- Function: join a steel stem to an aluminium cap in one straight line, and keep them electrically apart by 15 mm or more.
- Datum: the plane of the stem's shoulder, distances toward the cap.
- Stem: 5 mm shank. Its spigot has a plain land of 2.63 mm diameter to 2.5 mm with a 0.2 mm root radius, then an M2.5 × 0.45 thread to 8 mm.
- Cap: a 5.000 mm bore from its face at 25.5 mm to a flat floor at 31 mm. A closed 2 mm hole in the floor's centre must vent to the cap's face, within 11 mm diameter.
- Room: an 8 mm bore round the exposed length.
- Thrust: 5 N along the axis.
- Surroundings: high vacuum, so blind rooms need vents; 15 to 80 °C, bake at 120 °C.
- Yearly need: 2,000.

PEEK insulates, outgasses little and stays below its 143 °C glass transition in the bake. Annealed rod is drilled, reamed and tapped, then turned outside on a centre in that socket, so the stem runs true with the cap.

The outside is 5.03 mm, for 0.03 mm of interference in the cap, with a 0.5 mm lead-in. The end reaches the floor at 31 mm, so thrust does not rely on grip.

The socket is 2.6 mm for 3 mm to centre the land, then threaded to 9 mm. Its 0.25 mm mouth chamfer clears the stem's root radius, and 1.2 mm of wall is left round the land. Beyond the spigot's end, 17.5 mm remains to the cap's face.

A 1 mm cross hole at 10 mm vents the socket. A groove about 0.35 mm deep runs over the end and along the fit, and opens just outside the cap's face.

CAD program (FreeCAD, mm):

```python
"""Sleeve. Origin at the stem's shoulder, with the cap toward -Z. Solid beyond the socket, it insulates the cap from the stem."""

from math import radians, tan
import FreeCAD as App
import Part
from FreeCAD import Vector

SEAT_DEPTH = 5.5  # the sleeve bottoms on its flat floor
ROD_D = 5  # sleeve and stem alike
SLEEVE_FREE = 25.5
SLEEVE_TIGHT = 0.03  # interference in the cap
SOCKET_DEPTH = 9  # tapped
SOCKET_PLAIN = 3  # reamed for the spigot's land
SOCKET_MOUTH = 0.25  # clears the spigot's root
PILOT_DEPTH = 11  # of the tap drill
SPIGOT_D, SPIGOT_PITCH = 2.5, 0.45  # M2.5
LAND_D = 2.6
EDGE = 0.15  # broken edges
LEAD_L = 0.5  # lead-in of each end that is pressed in
LEAD_ANGLE = 20
DRILL_ANGLE = 118
VENT_W, VENT_DEPTH = 1, 0.35  # holes and grooves that let the air out of each blind room
SLEEVE_L = SLEEVE_FREE + SEAT_DEPTH
LEAD_W = LEAD_L * tan(radians(LEAD_ANGLE))
PILOT_D = SPIGOT_D - SPIGOT_PITCH
PILOT_POINT = PILOT_D / 2 / tan(radians(DRILL_ANGLE / 2))
SOCKET_VENT_Z = VENT_W - PILOT_DEPTH
SEAT_VENT_X = ROD_D / 2 - VENT_DEPTH
SEAT_VENT_Z = VENT_DEPTH - VENT_W / 2 - SLEEVE_L

sleeve_r = (ROD_D + SLEEVE_TIGHT) / 2
lead = Part.makeCone(sleeve_r - LEAD_W, sleeve_r, LEAD_L, Vector(0, 0, -SLEEVE_L))
body = Part.makeCylinder(sleeve_r, SLEEVE_L - LEAD_L - EDGE, Vector(0, 0, LEAD_L - SLEEVE_L))
rim = Part.makeCone(sleeve_r, sleeve_r - EDGE, EDGE, Vector(0, 0, -EDGE))
sleeve = body.fuse([lead, rim]).removeSplitter()

# Socket for the spigot
for tool in (
    Part.makeCone(LAND_D / 2, LAND_D / 2 + SOCKET_MOUTH, SOCKET_MOUTH, Vector(0, 0, -SOCKET_MOUTH)),
    Part.makeCylinder(LAND_D / 2, SOCKET_PLAIN, Vector(0, 0, -SOCKET_PLAIN)),
    Part.makeCylinder(SPIGOT_D / 2, SOCKET_DEPTH, Vector(0, 0, -SOCKET_DEPTH)),
    Part.makeCylinder(PILOT_D / 2, PILOT_DEPTH, Vector(0, 0, -PILOT_DEPTH)),
    Part.makeCone(0, PILOT_D / 2, PILOT_POINT, Vector(0, 0, -PILOT_DEPTH - PILOT_POINT)),
):
    sleeve = sleeve.cut(tool)

# Vents: a hole into the socket, and a groove over the end face to the hole in the cap's floor
for z in (SOCKET_VENT_Z, SEAT_VENT_Z):
    sleeve = sleeve.cut(Part.makeCylinder(VENT_W / 2, ROD_D, Vector(0, 0, z), Vector(1, 0, 0)))

# That groove runs on along the fit, and opens just outside the cap's face
groove_end = -SLEEVE_L - VENT_W  # past the end face
p1 = Vector(SEAT_VENT_X, -VENT_W / 2, groove_end)
p2 = Vector(SEAT_VENT_X, VENT_W / 2, groove_end)
p3 = Vector(SEAT_VENT_X, VENT_W / 2, -SLEEVE_FREE)
p4 = Vector(SEAT_VENT_X, 0, VENT_W / 2 - SLEEVE_FREE)
p5 = Vector(SEAT_VENT_X, -VENT_W / 2, -SLEEVE_FREE)
groove = Part.Wire([
    Part.LineSegment(p1, p2).toShape(),
    Part.LineSegment(p2, p3).toShape(),
    Part.Arc(p3, p4, p5).toShape(),
    Part.LineSegment(p5, p1).toShape(),
])
sleeve = sleeve.cut(Part.Face(groove).extrude(Vector(ROD_D, 0, 0)))

result = sleeve.removeSplitter()
Part.show(result)
```
